This is the fixed half of the joint at which a freight drone's arm folds down 90°. Take the centre of the butting face as datum, x outward and z up: a 40 mm round arm root comes in to x = -16 with a 4.2 mm clocking hole on top at x = -40; the moving half brings a lug 12 mm wide and 10 mm in radius on an 8 mm cross pin at x = 0, z = -38, and when it hangs, its heel rests against z = -23 between x = -16 and -8; a hand latch turns on an M6 shoulder screw at x = -10 above z = 36.5, and its 9 mm lock button slides at x = -23.7 on a spring standing at z = 22. Power leads in a 12.5 mm sleeve pass along the axis, the rotor lifts with 160 N at x = 447, and 1,800 are needed a year, for outdoor use.

The rotor's lift gives 160 N x 447 mm = 72 N m, which presses the faces together above the pin and pulls on the pin below. I mill the half from a 6061-T6 extrusion, whose profile already has the body, the top rib and the keel for the lugs.

The body is 46 mm across flats and 60 mm long. Its socket takes 44 mm of the root. Behind it the bore narrows to 33 mm, which leaves a shoulder for the root's end and ample way for the leads. Slits 28 mm deep on both sides let two M4 screws pinch the socket, and a third M4 enters the clocking hole.

The keel becomes a fork 30 mm wide with a 12.2 mm slot. Its cheeks are 8.9 mm each: if the faces bear only at the axis, the pin pulls 1.9 kN, or 1,900 / (2 x 8.9 x 8) = 13 MPa.

On the rib a block 16 mm wide rises to 36.5 mm. It gives depth for the latch's thread and the button's bore without breaking into the holes below.

The model, in CadQuery:

```python
"""Inner hinge."""

import math
import cadquery as cq

CLEAR = {3: 3.4, 4: 4.5, 5: 5.5}  # clearance holes
PITCH = {3: 0.5, 4: 0.7, 5: 0.8, 6: 1, 8: 1.25}
SLIP = 0.05  # play of a reamed or bored slip fit
TUBE_D = 40
BODY_AF, HINGE_L, SOCKET_DEPTH, CABLE_BORE = 46, 60, 44, 33
RIB_W, RIB_Z, RAIL_Y = 16, 26, 24
EAR_L, EAR_Y, EAR_Z, EAR_FILLET, PINCH_Y = 12, 32, (-9, 5), 4.5, 27.5
SLIT_W, SLIT_DEPTH = 1.5, 28
CLOCK_FROM_MOUTH = 20
PIN_Z, PIN_D, LUG_R, LUG_FOOT, LUG_FILLET = -38, 8, 10, 17, 5.5
FORK_W, LUG_W, LUG_PLAY = 30, 12, 0.2
LATCH_X = -10
BLOCK_Z = 36.5
LATCH_BLOCK = (-32, 0)
LATCH_R = 10.5
LOCK_D = 9
LOCK_NECK = 6
LOCK_FLOOR = 22
SHOULDER_THREAD = 11
LOCK_X = LATCH_X - LATCH_R - LOCK_NECK / 2 - 0.2

BODY_CORNER = BODY_AF / 2 * math.tan(math.pi / 8)


def clamp_section():
    """Half the end view of a tube clamp, from the top down: rib, octagon, ear, and the keel that gives the lugs."""
    flat, c = BODY_AF / 2, BODY_CORNER
    side = [(flat, EAR_Z[1]), (RAIL_Y, EAR_Z[1]), (RAIL_Y, EAR_Z[0]), (flat, EAR_Z[0])]
    lower = [(flat, -c), (FORK_W / 2, FORK_W / 2 - flat - c), (FORK_W / 2, -flat)]
    return [(RIB_W / 2, RIB_Z), (RIB_W / 2, flat), (c, flat), (flat, c), *side, *lower]


def clamp_ears():
    """Ears of the clamp, with the rails they run into."""
    shoulder = -HINGE_L + EAR_L
    corners = [(-HINGE_L, EAR_Y), (shoulder, EAR_Y), (shoulder, RAIL_Y), (shoulder + 2 * EAR_FILLET, RAIL_Y)]
    return (
        cq.Workplane("XY", origin=(0, 0, EAR_Z[0]))
        .polyline(corners + [(a, -b) for a, b in reversed(corners)])
        .close()
        .extrude(EAR_Z[1] - EAR_Z[0])
        .edges("|Z")
        .filter(lambda e: abs(e.Center().x - shoulder) < 0.01 and abs(e.Center().y) < RAIL_Y + 0.01)
        .fillet(EAR_FILLET)
        .edges("|Z")
        .filter(lambda e: abs(e.Center().x - shoulder) < 0.01 and abs(e.Center().y) > EAR_Y - 0.01)
        .fillet(3)
    )


def fork():
    """The two lugs, with the pin's bore."""
    under = -BODY_AF / 2
    rise = math.sqrt(LUG_R ** 2 + 2 * LUG_R * LUG_FILLET)
    tangent = LUG_R / (LUG_R + LUG_FILLET)
    flank = math.atan2(under - PIN_Z, LUG_FOOT) - math.acos(LUG_R / math.hypot(LUG_FOOT, under - PIN_Z))
    gap = cq.Workplane("XY", origin=(0, 0, PIN_Z - LUG_R)).box(
        2 * HINGE_L, LUG_W + LUG_PLAY, under - PIN_Z + LUG_R, centered=(True, True, False)
    )
    return (
        cq.Workplane("XZ")
        .moveTo(0, under + 2)
        .lineTo(0, PIN_Z + rise)
        .tangentArcPoint((LUG_FILLET * tangent, PIN_Z + rise * tangent), relative=False)
        .threePointArc((0, PIN_Z - LUG_R), (-LUG_R * math.cos(flank), PIN_Z + LUG_R * math.sin(flank)))
        .lineTo(-LUG_FOOT, under)
        .lineTo(-LUG_FOOT - 10, under)
        .lineTo(-LUG_FOOT - 10, under + 2)
        .close()
        .extrude(FORK_W / 2, both=True)
        .edges(cq.selectors.NearestToPointSelector((-LUG_FOOT, 0, under)))
        .fillet(LUG_FILLET)
        .faces("<Y")
        .workplane(origin=(0, -FORK_W / 2, PIN_Z))
        .cskHole(PIN_D, PIN_D + 1, 90)
        .cut(gap)
    )


# clamp body with its tube seat, cable bore and clocking hole
section = clamp_section()
part = (
    cq.Workplane("YZ")
    .polyline(section + [(-y, z) for y, z in reversed(section)])
    .close()
    .extrude(-HINGE_L)
    .union(clamp_ears())
    .faces("<X")
    .workplane(origin=(-HINGE_L, 0, 0))
    .cskHole(TUBE_D + SLIP, TUBE_D + SLIP + 1, 90, SOCKET_DEPTH)
    .faces(">X")
    .workplane(origin=(0, 0, 0))
    .cskHole(CABLE_BORE, CABLE_BORE + 2, 90)
    .faces(">Z")
    .workplane(origin=(-HINGE_L + CLOCK_FROM_MOUTH, 0, RIB_Z))
    .hole(4, RIB_Z)
)

# slit and pinch screws
slit = cq.Workplane("XY", origin=(-HINGE_L, 0, 0)).box(SLIT_DEPTH, 2 * EAR_Y, SLIT_W, centered=(False, True, True))
pinch = [(-HINGE_L + EAR_L / 2, s * PINCH_Y) for s in (-1, 1)]
part = (
    part.cut(slit)
    .cut(cq.Workplane("XY").pushPoints(pinch).circle(CLEAR[4] / 2).extrude(EAR_Z[1]))
    .cut(cq.Workplane("XY").pushPoints(pinch).circle(4 / 2).extrude(EAR_Z[0]))
)

# lugs and latch block
latch_block = cq.Workplane("XY", origin=(LATCH_BLOCK[0], 0, RIB_Z)).box(
    LATCH_BLOCK[1] - LATCH_BLOCK[0], RIB_W, BLOCK_Z - RIB_Z, centered=(False, True, False)
)
thread = SHOULDER_THREAD + 2
result = (
    part.union(fork())
    .union(latch_block)
    .faces(">Z")
    .workplane(origin=(LOCK_X, 0, BLOCK_Z))
    .cskHole(LOCK_D, LOCK_D + 1, 90, BLOCK_Z - LOCK_FLOOR)
    .faces(">Z")
    .workplane(origin=(LATCH_X, 0, BLOCK_Z))
    .cboreHole(6 - PITCH[6], 6, thread, thread + 3 * PITCH[6])  # blind thread, drilled three pitches deeper
)
```
